Each end of the xenon flash lamp in a solar cell tester has a plain metal cap, 7 mm across and 35 mm long, to which a cable with an M4 ring lug must be joined, and parted again by hand tools at every lamp change. Measured from the glass outward, a spring clip occupies the cap's first 20 mm and must stay free to let the cap slide as the lamp warms, and at one end of the lamp a metal air duct stands 26 mm beyond the cap's tip. A flash draws up to 45 A for 30 ms, 1,000 times an hour, and with two connections in each tester 300 are needed a year.

The cable needs a thread and the lamp's cap has none, so a small turned collar joins them. Free-cutting brass C360 conducts well and is quickly drilled and tapped; nickel plating keeps the contact faces from tarnishing. The heating current is modest: 45 x √(0.03 / 3.6) = 4.1 A.

A 7.1 mm bore, 12 mm deep, slips over the cap's end and stays 3 mm clear of the clip. The collar therefore rides on the cap and does not hinder its sliding. An M3 set screw at half the bore's depth grips the cap, and a lamp change only means loosening it. The 14 mm diameter leaves a wall of 3.45 mm, nearly seven turns of that thread.

The far end has an M4 thread 7 mm deep for the lug. With a length of 26 mm, about 1.8 mm of solid brass remains between the two drilled holes, and 12 mm is left before the air duct for lug and screw head.

The model, in CadQuery:

```python
"""Lamp collar. It grips the lamp's cap with a set screw, and takes the cable's lug on its end.

z counts outward from the mouth of the bore, which lies 23 mm from the lamp's glass.
"""

import cadquery as cq

PITCH = {3: 0.5, 4: 0.7, 5: 0.8, 6: 1}
COLLAR, COLLAR_BORE, COLLAR_TAP, COLLAR_SCREW_Z = (14, 26), (7.1, 12), (4, 7), 6


def drilled(place, d, depth):
    """Blind holes that end in the drill's point."""
    tip = cq.Solid.makeCone(
        d / 2, 0, 0.3 * d, place.plane.toWorldCoords((0, 0, depth)), place.plane.zDir
    )
    return place.circle(d / 2).extrude(depth).union(cq.Workplane(obj=tip))


def tapped(place, d, depth):
    """Blind threads, drilled three pitches deeper."""
    drill = drilled(place, d - PITCH[d], depth + 3 * PITCH[d])
    return place.circle(d / 2).extrude(depth).union(drill)


# Workplanes on the two ends, both facing into the collar
bottom = cq.Workplane("XY")
top = cq.Workplane(cq.Plane(origin=(0, 0, COLLAR[1]), xDir=(1, 0, 0), normal=(0, 0, -1)))

screw_hole = (
    cq.Workplane("YZ", origin=(0, 0, COLLAR_SCREW_Z)).circle(3 / 2).extrude(COLLAR[0])
)

collar = (
    cq.Workplane("XY")
    .circle(COLLAR[0] / 2)
    .extrude(COLLAR[1])
    .cut(drilled(bottom, *COLLAR_BORE))
    .cut(screw_hole)
    .cut(tapped(top, *COLLAR_TAP))
)

result = collar
```
